- Throws a handle's lever out when it is unlocked, so that anyone can see it is open.
- Datum: axis of the hinge pin, 4 mm in diameter; lever folded, pointing down.
- Torque: at least 100 Nmm folded, and still some push after 40° of lift.
- Sideways room on the pin: 6.3 mm, between two ribs of the lever.
- Lever: its inner face lies 6.4 in front of the pin's axis, at 10.7 below it.
- Spindle: its flat head lies 8.5 behind the axis, with a 9.6 mm hole in the middle that gives no support.
- Outdoors, no upkeep; 50,000 a year.

A torsion spring round the pin needs no seat of its own: one leg presses on the lever, the other on the spindle.

The wire is stainless 301, 1.1 thick, in 4.4 turns of 8 mean diameter. At a pitch of 1.15 the coil is 6.2 wide and just fits between the ribs. Its bore of 6.9 leaves ample room round the pin.

Folded, the spring is wound by 60°: 180,000 x 1.1⁴/(64 x 8 x 4.4) x 1.05 = about 120 Nmm. After 40° of lift 20° remain, or some 40 Nmm. The wire sees 32 x 120/(π x 1.1³) = about 920 MPa, roughly half its strength.

Both legs are straight and 11.5 long. That takes the rear one to 9.2 below the pin, past the hole in the spindle's head and onto solid metal.

CAD program (FreeCAD, mm):

```python
"""Lever spring, drawn as wound with the lever folded: x points up and y to the front.

Don't coil it to this shape: free, its legs stand 60 degrees further apart, at about 92.
"""

import math

import FreeCAD as App
import Part
from FreeCAD import Vector

KICK_WIRE = 1.1
KICK_R = 4
KICK_PITCH = 1.15
KICK_LEG = 11.5
KICK_UP = 9.7
KICK_DOWN = 22
KICK_WRAP = 4.5 * 360 - KICK_UP - KICK_DOWN
FINE = 1000  # the helix is drawn this much larger, then scaled down, for a finer curve


def wire_section(start, direction):
    """The wire's round section at start, square to direction."""
    return Part.Wire(Part.Circle(start, direction, KICK_WIRE / 2).toShape())


def leg(start, angle):
    """A straight leg from start, at an angle from +x in the plane of the coils."""
    a = math.radians(angle)
    direction = Vector(math.cos(a), math.sin(a), 0)
    return Part.Face(wire_section(start, direction)).extrude(direction * KICK_LEG)


# The wire about the hinge pin, which lies along z: lever's leg, coils, spindle's leg.
width = KICK_PITCH * KICK_WRAP / 360
path = (
    Part.makeHelix(KICK_PITCH * FINE, width * FINE, KICK_R * FINE, 0, True)
    .scaled(1 / FINE)
    .rotated(Vector(0, 0, 0), Vector(0, 0, 1), 90 - KICK_UP)
    .translated(Vector(0, 0, -width / 2))
)
helix = path.Edges[0]
start = helix.valueAt(helix.FirstParameter)
end = helix.valueAt(helix.LastParameter)

section = wire_section(start, helix.tangentAt(helix.FirstParameter))
coils = Part.Wire(helix).makePipeShell([section], True, True)

result = (
    leg(start, 180 - KICK_UP)
    .fuse(coils)
    .fuse(leg(end, 180 + KICK_DOWN))
    .removeSplitter()
)
Part.show(result)
```
